A bevel gear in a rover's differential has to sit at a fixed distance from its bearing, or the teeth mesh wrongly. On a 14.98 mm shaft, 7 mm lie between the gear's flat back and the bearing's inner ring, whose face is about 19 mm across; its seals and outer ring must not be touched. A 24 mm bore surrounds the gap. An end screw clamps gear, gap and ring together with about 2 kN, and the teeth add up to 0.4 kN. The case is greased and the shaft only rocks by 25 degrees. We need two a year.

The length is set at 7 mm by the gear's place, so what remains is the wall. An outside diameter of 18 mm stays on the bearing's inner ring and 3 mm clear of the bore around it. With a 15.1 mm bore that slides over the shaft, 75 mm² of metal is left, and 2.4 kN puts 32 MPa on it. That is low for stainless 303, which turns cleanly and needs no plating.

It is turned, bored and parted off the bar, then tumbled. Both edges at the gear's end have 0.3 mm chamfers. The other end keeps its full face against the bearing ring.

The part in CadQuery (millimetres):

```python
"""Gear spacer.

z runs along the shaft from the point where the gears' axes meet: the gear's back is at z = 48, the bearing's inner ring at z = 55.
"""

import cadquery as cq

GEAR_BACK = 48
GEAR_BORE = 15
CARRIER_BEARING = (15, 28, 7)  # 6902
SHAFT_MID_D = 18
PLATE_T = 12
CARRIER_X = 50

JOURNAL_START = CARRIER_X + PLATE_T - CARRIER_BEARING[2]

result = (
    cq.Workplane("XY", origin=(0, 0, GEAR_BACK))
    .circle(SHAFT_MID_D / 2)
    .circle(GEAR_BORE / 2 + 0.05)
    .extrude(JOURNAL_START - GEAR_BACK)
    .faces("<Z")
    .edges()
    .chamfer(0.3)
)
```
